When the middle finger of our prosthetic hand bends at the knuckle, this link must curl its tip. One per hand, 100 a year.

With the finger straight, take the knuckle pin as datum, y along the finger and z towards the palm side. The link runs on two fixed 2 mm pins: one in the palm at (5.4, -3.3), one in the tip at (38.3, 5.2). It lies in slots 2.6 mm wide. The middle joint's 3 mm pin is at (35, 0), with a coil spring round it, 5.3 mm outside and centred at (35, 0.6), in the link's plane. A bridge of the finger passes over the link; its underside rises from z = 3.0 at y = 16.5 to z = 5.5 at y = 23.5.

Both joints turn about 90°. A 20 N knock on the back of the tip acts 34.5 mm from the middle joint.

The pins are 34.0 mm apart. With the finger straight, the link's line passes the middle joint at only 4.2 mm, so the knock presses it with 20 × 34.5 / 4.2 = 164 N.

A straight bar 3.2 mm wide would cut into the spring. So the band bows 1.3 mm away from it, which leaves 0.5 mm at the tightest place, beside the tip pin's eye. The other end has the same bow turned round, so either end can go first. Turned over, though, it would foul the spring. At 3.2 mm it also passes under the bridge.

It is cut by laser from 2 mm stainless 304, which leaves 0.3 mm a side in the slots. In the bow the load gives 164 / 6.4 + 164 × 1.3 / 3.4 = 88 MPa, well under the yield of about 200. The eyes are drilled and reamed in one jig to 2.05 mm, because their distance and play decide how firmly the tip stands.

The model, in FreeCAD:

```python
"""Long coupling link. The origin is the centre of the palm pin's eye, on one flat face: x runs to the tip pin's eye, y towards the palm side, z through the thickness."""

import math
import FreeCAD as App
import Part
from FreeCAD import Vector

FINGER_SIZES = {"medium": (32, 40), "long": (35, 44.5), "short": (29, 36.5)}
ANCHOR_PIN, CURL_PIN = (5.4, -3.3), (3.3, 5.2)  # (along, palmward) from their joints; the tip turns 0.9 to 1.2 times as fast as the knuckle
PIN_D, RUNNING = 2, 0.05  # pins, and what is added to their reamed bores in the link
SHEET = 2  # the link's thickness
COUPLER_R, COUPLER_HALF, COUPLER_BOW, COUPLER_BOW_AT, COUPLER_HOLLOW = 2.3, 1.6, 1.3, 4.6, 3.2  # the link bows round both pivot pins and the spring


def belt(discs):
    """The way counter-clockwise round discs (x, y, r), as (start, middle, end) of the arc on each. A negative r is a hollow."""
    turns = [math.atan2(b[1] - a[1], b[0] - a[0]) - math.acos((a[2] - b[2]) / math.dist(a[:2], b[:2])) for a, b in zip(discs, [*discs[1:], discs[0]])]
    arcs = []
    for (x, y, r), a, b in zip(discs, [turns[-1], *turns], turns):
        sweep = (b - a) % math.tau if r >= 0 else -((a - b) % math.tau)
        arcs.append([Vector(x + r * math.cos(t), y + r * math.sin(t), 0) for t in (a, a + sweep / 2, a + sweep)])
    return arcs


def outline(discs):
    arcs, edges = belt(discs), []
    for (start, middle, end), after in zip(arcs, [*arcs[1:], arcs[0]]):
        edges.append(Part.Arc(start, middle, end).toShape())
        edges.append(Part.LineSegment(end, after[0]).toShape())
    return Part.Face(Part.Wire(edges))


def curl_pin(size):
    return FINGER_SIZES[size][0] + CURL_PIN[0], CURL_PIN[1]


def coupler_edge(length):
    half = [(0, 0, COUPLER_R), (COUPLER_BOW_AT, 2 - COUPLER_BOW - COUPLER_HALF, 2), (length - COUPLER_BOW_AT, COUPLER_BOW - COUPLER_HALF - COUPLER_HOLLOW, -COUPLER_HOLLOW)]
    return half + [(length - x, -y, radius) for x, y, radius in half]


def make_coupling_link(size):
    length = math.dist(ANCHOR_PIN, curl_pin(size))
    link = outline(coupler_edge(length)).extrude(Vector(0, 0, SHEET))
    for x in (0, length):
        link = link.cut(Part.makeCylinder((PIN_D + RUNNING) / 2, SHEET, Vector(x, 0, 0)))
    return link


result = make_coupling_link("long")
Part.show(result)
```
